This part holds a round circuit board over a magnet on a knee hinge and carries the dust cap. Two are needed a year.

All heights are from the outer face of the hinge's head, which is 32 mm in diameter:
- The head has two M2.5 threads, 12 mm each side of the axis.
- A bearing flange, 18 mm in diameter, stands 1 mm high. The turning pin's head, 16 mm in diameter, carries the magnet with its face at 4.5 mm.
- The board is 30 mm in diameter with 2.7 mm holes over those threads. Its angle chip is on the underside, and that side must sit 3 mm from the magnet's face.
- The cap has a 32.3 mm bore and slips over the outside. One M3 screw holds it radially, 3.5 mm up and square to the line of the board's screws.
- Loads are only knocks on the cap. The part mustn't disturb the magnet's field.

The board's height is what matters: 4.5 mm to the magnet plus 3 mm of gap makes the ring 7.5 mm long. Turning gives two parallel faces at that length, and 6061 aluminium is non-magnetic.

Outside it is 32 mm, matching the hinge's head, so the cap slides over both with 0.15 mm all round. The bore is 18.5 mm. That clears the 18 mm bearing flange by 0.25 mm and the turning pin head by more, and still leaves 1.4 mm of metal inside the two screw holes.

Those holes are 2.7 mm and plain, so one pair of long M2.5 screws clamps board and ring to the head together. The cap's M3 thread goes right through the wall, which is 6.75 mm thick there and gives plenty of thread. It sits a quarter turn from the board's screws and so misses them. The edges have 0.4 mm chamfers, which help the cap on.

The model, in build123d:

```python
"""Sensor housing. Holds the board over the magnet, and carries the cap."""

from build123d import *

CLEAR = {2.5: 2.7, 3: 3.4, 4: 4.5, 5: 5.5, 6: 6.6, 8: 9}
HEAD_D = 32
HOUSING_L, HOUSING_BORE = 7.5, 18.5
BOARD_SCREW_R = 12
CAP_LAP = 10
CAP_SCREW = 6


def facing(point, way):
    return Location(Plane(point, z_dir=way))


BASE = (Align.CENTER, Align.CENTER, Align.MIN)
BOARD_SCREWS = [(-BOARD_SCREW_R, 0), (BOARD_SCREW_R, 0)]

with BuildPart() as housing:
    Cylinder(HEAD_D / 2, HOUSING_L, align=BASE)
    chamfer(housing.edges().filter_by(GeomType.CIRCLE), 0.4)
    Hole(HOUSING_BORE / 2)
    with Locations(*BOARD_SCREWS):
        Hole(CLEAR[2.5] / 2)
    with Locations(facing((0, -HEAD_D / 2, HOUSING_L - CAP_LAP + CAP_SCREW), (0, -1, 0))):
        Hole(1.5, HEAD_D / 2)

result = housing.part
```
